Each wheel of a row-straddling field robot hangs from a steering pivot, and 120 of the parts between them are needed a year; the crop side of the tyre, 580 × 168 mm, must stay free so that the wheel comes off that way. From the wheel's centre, the pivot's flange lies 412 mm up, 108 mm across, with a 60 mm spigot, six M12 on an 84 mm circle, the first 30° from outward, and an 8 mm dowel on that circle's inward side; the wheel drive enters from the crop side, bears 38 mm outward on a 114 mm spigot with six M8 on a 132 mm circle, the first straight up, and reaches out to 212 mm. Three cables run from the pivot's bore to the drive through a connector 28 mm thick and 95 long, which must be reached by hand, and mud, spray, 4,000 N sideways at the ground and up to 3,300 N upward in ruts all act on it.

With the crop side closed to me, one leg must carry everything from outside the tyre. It is bent and offset, so I make it a closed hollow section, which also shelters the cables. That shape suits a sand casting in A356-T6, parted along the leg's middle with 1° of draft.

The leg is 150 × 93 mm with a 7 mm wall, and stands 38 mm from the tyre; the crown clears the tread by 42. The wall doubles round the inner bend, where I estimate 115 MPa under the side load, against 165 at yield, still to be tested. A cup ties the crown's top to its underside round the bolts.

Two openings, 74 mm at the knee and 100 at the foot, give access to connector and drive. The seats on crown, knee and foot stand 2 mm proud for milling. A 25 mm port leads the cables from crown to leg, and a hole at the foot's lowest point drains it.

The model, in build123d:

```python
"""Fork. A356, heat-treated to T6: it yields at 165 MPa or more, and lasts at +-60. At the inner bend, 4000 N sideways at the ground give 115 MPa;
a rut on one diagonal (3300 N up, 1980 N to either side) gives 73 MPa at most, and +-57."""

import functools
import math
from build123d import *

LEAD = 0.5  # lead-in chamfer of bores and spigots
DOWEL_PLAY = 0.2
CLEAR = {3: 3.4, 4: 4.5, 5: 5.5, 6: 6.6, 8: 9, 10: 11, 12: 13.5}  # ISO 273 medium
PITCH = {3: 0.5, 4: 0.7, 5: 0.8, 6: 1, 8: 1.25, 10: 1.5, 12: 1.75}
FORK_T, FORK_HALF, FORK_EDGE, FORK_BEND, DRAFT = 7, 75, 12, 20, 1  # wall; half the leg's depth; radius of its edges, and of its bends; draft from y = 0
LEG_IN, LEG_OUT, FOOT_IN = 122, 215, 84
CROWN_LOW, CROWN_TOP, CROWN_R, CROWN_BLEND = 334, 410, 110, 60
BACK_LINE = [(LEG_OUT, 338), (125, CROWN_TOP)]
BELLY_LINE = [(88, CROWN_LOW), (LEG_IN, 290), (LEG_IN, 130), (FOOT_IN, 80)]
HAUNCH = [(30, CROWN_LOW), (66, 342), (96, 342), (130, 294), (LEG_IN, 220)]  # inside, the wall follows this line round the bend, and is twice as thick there
PAD, CAST_FILLET = 2, 3  # each milled seat stands proud of the casting; the cup's feet
BOSS_D = 126
BOSS_BORE = 112
BOSS_LID = 16
BOSS_SEAT = 104
BOSS_PORT = 25
BOSS_PORT_Z = 368
HOLDER_Z = 258
HOLDER_PAD = (24, 137)
BOSS_TOP, BOSS_LOW, FOOT_FACE = CROWN_TOP + PAD, CROWN_LOW - PAD, LEG_OUT + PAD
DRUM_D = 148
DRUM_FROM = 38
DRUM_PILOT = 114
DRUM_FLANGE = 28
DRUM_PCD = 132
DRUM_THREAD = 21
DRAIN_D, DRAIN_X = 10, 150  # drain and breather at the foot's lowest point
FOOT_COVER_D, FOOT_HOLE, FOOT_PCD = 136, 100, 118
KNEE_COVER, KNEE_SCREWS, KNEE_HOLE, KNEE_CORNER = (92, 116), (72, 96), 74, 8  # down the slope, across
PIN_SPIGOT = 60
PIN_PCD = 84
DOWEL_D = 8
DOWN = (Align.CENTER, Align.CENTER, Align.MAX)


def polar(r, angle):
    return r * math.cos(math.radians(angle)), r * math.sin(math.radians(angle))


def circle_of(count, pcd, start=0):
    return [polar(pcd / 2, start + 360 * k / count) for k in range(count)]


def corners_of(size, at=(0, 0)):
    """The corners of a rectangle; two points if one side is 0."""
    return sorted({(at[0] + i * size[0] / 2, at[1] + j * size[1] / 2) for i in (-1, 1) for j in (-1, 1)})


def both_sides(points):
    return [(k * x, k * y) for k in (1, -1) for x, y in points]


def rounded(points, radii):
    """An outline; radii gives the corners that are rounded."""
    with BuildSketch() as outline:
        Polygon(*points, align=None)
        for corner, r in radii.items():
            fillet(outline.vertices().sort_by_distance(Vector(corner))[0], r)
    return outline.sketch


def chamfered(steps):
    """(radius, z) points from (diameter, z) or (diameter, z, chamfer) corners."""
    plain = [Vector(s[0] / 2, s[1]) for s in steps]
    points = []
    for k, (p, step) in enumerate(zip(plain, steps)):
        ends = [p + (q - p).normalized() * step[2] for q in (plain[k - 1], plain[(k + 1) % len(plain)])] if len(step) > 2 else [p]
        points += [(e.X, e.Y) for e in ends]
    return points


def half_section(steps, roots=()):
    """roots: diameter, z and radius of each inside corner that is rounded."""
    with BuildSketch(Plane.XZ) as section:
        Polygon(*chamfered(steps), align=None)
        for d, z, r in roots:
            fillet(section.vertices().sort_by_distance((d / 2, z))[0], r)
    return section.sketch


def discs(points, d, plane=Plane.XY):
    with BuildSketch(plane) as circles:
        with Locations(*points):
            Circle(d / 2)
    return circles.sketch


def blind_thread(d, depth):
    """A tapped hole along z, with the drill's run-out and point under it."""
    core, floor = d - PITCH[d], depth + 2 * PITCH[d]
    return turned([(0, 0), (d, 0), (d, depth), (core, depth), (core, floor), (0, floor + 0.3 * core)])


def sharp_edges(solid):
    normals = {}
    for face in solid.faces():
        for edge in face.edges():
            normals.setdefault(edge, []).append(face.normal_at(edge.position_at(0.5)))
    return ShapeList(edge for edge, (a, *others) in normals.items() if any(a.dot(b) < 0.9 for b in others))


KNEE_RUN = Vector(BACK_LINE[0]) - Vector(BACK_LINE[1])
KNEE_PLANE = Plane(Plane.XZ.from_local_coords(Vector(BACK_LINE[1]) + KNEE_RUN / 2), x_dir=(KNEE_RUN.X, 0, KNEE_RUN.Y), z_dir=(-KNEE_RUN.Y, 0, KNEE_RUN.X)).offset(PAD)
FOOT_SCREWS, DRUM_SCREWS = circle_of(4, FOOT_PCD, 45), circle_of(6, DRUM_PCD)
PIN_BOLTS, DOWEL_AT = circle_of(6, PIN_PCD, 30), polar(PIN_PCD / 2, 180)
LID_UNDER, DRUM_BORE, DRUM_TO = BOSS_TOP - BOSS_LID, DRUM_D - 2 * FORK_T, FOOT_IN + FORK_EDGE
LEG_MIDDLE = (BELLY_LINE[1][1] + BELLY_LINE[2][1]) / 2


@functools.cache
def fork_body(inset=0):
    """Crown, leg and foot as one solid with rounded edges; set in by the wall, it is the room inside."""
    half, over, belly = FORK_HALF - inset, CROWN_R + FORK_BEND, HAUNCH + BELLY_LINE[2:] if inset else BELLY_LINE
    outline = [(FOOT_IN, -over), (LEG_OUT, -over), *BACK_LINE, (-over, CROWN_TOP), (-over, CROWN_LOW), *belly]
    with BuildPart() as body:
        with BuildSketch(Plane.XY.offset(LEG_MIDDLE)) as plan:
            Circle(CROWN_R - inset)
            Rectangle(2 * LEG_OUT, 2 * half, align=(Align.MIN, Align.CENTER))
            fillet(plan.vertices().filter_by_position(Axis.X, 1, CROWN_R), CROWN_BLEND + inset)
        extrude(amount=CROWN_TOP)
        with BuildSketch(Plane.YZ):
            Circle(half)
            Rectangle(2 * half, LEG_MIDDLE, align=(Align.CENTER, Align.MIN))
        extrude(amount=2 * LEG_OUT)
        with BuildSketch(Plane.XZ):
            add(rounded(outline, dict.fromkeys(BACK_LINE + belly, FORK_BEND)))
            if inset:
                offset(amount=-inset)
        extrude(amount=over, taper=DRAFT, mode=Mode.INTERSECT)
        fillet(sharp_edges(body.part).filter_by(lambda edge: edge.position_at(0.5).Y < -1), FORK_EDGE - inset)
        mirror(about=Plane.XZ)
    return body.part


def fork_outside(stock=0):
    """With the drum and the three seats; stock is what the mill takes off them."""
    along, across = (size / 2 for size in KNEE_COVER)
    with BuildPart() as fork:
        add(fork_body())
        extrude(discs([(0, 0)], DRUM_D, Plane.YZ.offset(DRUM_TO)), DRUM_FROM - stock - DRUM_TO)
        extrude(discs([(0, 0)], FOOT_COVER_D, Plane.YZ.offset(LEG_OUT - FORK_EDGE)), FORK_EDGE + PAD + stock)
        extrude(discs([(0, 0)], BOSS_D, Plane.XY.offset(BOSS_LOW)), BOSS_TOP + stock - BOSS_LOW)
        with BuildSketch(KNEE_PLANE.offset(-FORK_T)):
            add(rounded(both_sides([(along, -across), (along + PAD, 0), (along, across)]), dict.fromkeys(corners_of(KNEE_COVER), KNEE_CORNER)))  # wider at the parting
        extrude(amount=FORK_T + stock)
    return fork.part


def leg_room(stock=0, beyond=0):
    """The hollow of crown, leg and foot with its three openings, which run on by beyond. A cup ties the crown's top to its underside"""
    with BuildPart() as room:
        add(fork_body(FORK_T))
        flare = FORK_T + CAST_FILLET + PAD
        add(turned([(0, CROWN_LOW), (BOSS_D + 2 * flare, CROWN_LOW), (BOSS_D, CROWN_LOW + flare), (BOSS_D, CROWN_TOP - flare), (BOSS_D + 2 * flare, CROWN_TOP), (0, CROWN_TOP)]), mode=Mode.SUBTRACT)
        with Locations(Plane.YZ.shift_origin((0, 0, HOLDER_Z))):
            add(turned([(0, LEG_IN), (HOLDER_PAD[0] + 2 * FORK_EDGE, LEG_IN), HOLDER_PAD, (0, HOLDER_PAD[1])]), mode=Mode.SUBTRACT)
        ramp = (DRUM_TO - DRUM_FROM - DRUM_FLANGE) / (DRUM_BORE - DRUM_PILOT)
        with Locations(Plane.YZ):
            add(turned([(0, DRUM_FROM - beyond), (DRUM_PILOT - 2 * stock, DRUM_FROM - beyond), (DRUM_PILOT - 2 * stock, DRUM_FROM + DRUM_FLANGE - 2 * stock * ramp), (DRUM_BORE, DRUM_TO), (FOOT_HOLE, DRUM_TO + FORK_T),
                        (FOOT_HOLE, FOOT_FACE + beyond), (0, FOOT_FACE + beyond)]))
        extrude(discs([(0, 0)], KNEE_HOLE, KNEE_PLANE.offset(beyond)), -beyond - PAD - 2 * FORK_T)
    return room.part


def cup_room(stock=0, beyond=0):
    """The inside of the cup, with the seat of the bolts' ring and the kingpin's pilot"""
    roof, pilot = LID_UNDER + PAD, PIN_SPIGOT - 2 * stock
    return turned([(0, BOSS_LOW - beyond), (BOSS_BORE, BOSS_LOW - beyond), (BOSS_BORE, roof, PAD), (BOSS_SEAT, roof), (BOSS_SEAT, LID_UNDER - stock), (pilot, LID_UNDER - stock), (pilot, BOSS_TOP + beyond), (0, BOSS_TOP + beyond)])


def turned(steps):
    with BuildPart() as piece:
        revolve(half_section(steps), Axis.Z)
    return piece.part


with BuildPart() as fork:
    add(fork_outside())
    add([leg_room(), cup_room()], mode=Mode.SUBTRACT)
    for plane, d in ((Plane.XY.offset(BOSS_TOP), PIN_SPIGOT), (Plane((DRUM_FROM, 0, 0), z_dir=(-1, 0, 0)), DRUM_PILOT)):
        with Locations(plane):
            Cone(d / 2 - LEAD, d / 2 + LEAD, 2 * LEAD, align=DOWN, mode=Mode.SUBTRACT)
    for points, d in ((PIN_BOLTS, CLEAR[12]), ([DOWEL_AT], DOWEL_D + DOWEL_PLAY)):
        extrude(discs(points, d, Plane.XY.offset(BOSS_TOP)), -BOSS_LID, mode=Mode.SUBTRACT)
    with Locations(*[Plane.YZ.offset(DRUM_FROM).location * Pos(y, x) for x, y in DRUM_SCREWS]):
        add(blind_thread(8, DRUM_THREAD), mode=Mode.SUBTRACT)
    for points, plane in ((FOOT_SCREWS, Plane.YZ.offset(FOOT_FACE)), (corners_of(KNEE_SCREWS), KNEE_PLANE)):
        extrude(discs(points, 4, plane), -PAD - FORK_T - 1, mode=Mode.SUBTRACT)
    extrude(discs([(0, BOSS_PORT_Z)], BOSS_PORT, Plane.YZ), BOSS_D, mode=Mode.SUBTRACT)
    extrude(discs([(DRAIN_X, 0)], DRAIN_D), -FORK_HALF, mode=Mode.SUBTRACT)
    extrude(discs([(0, HOLDER_Z)], CLEAR[5], Plane.YZ), HOLDER_PAD[1], mode=Mode.SUBTRACT)

result = fork.part
```
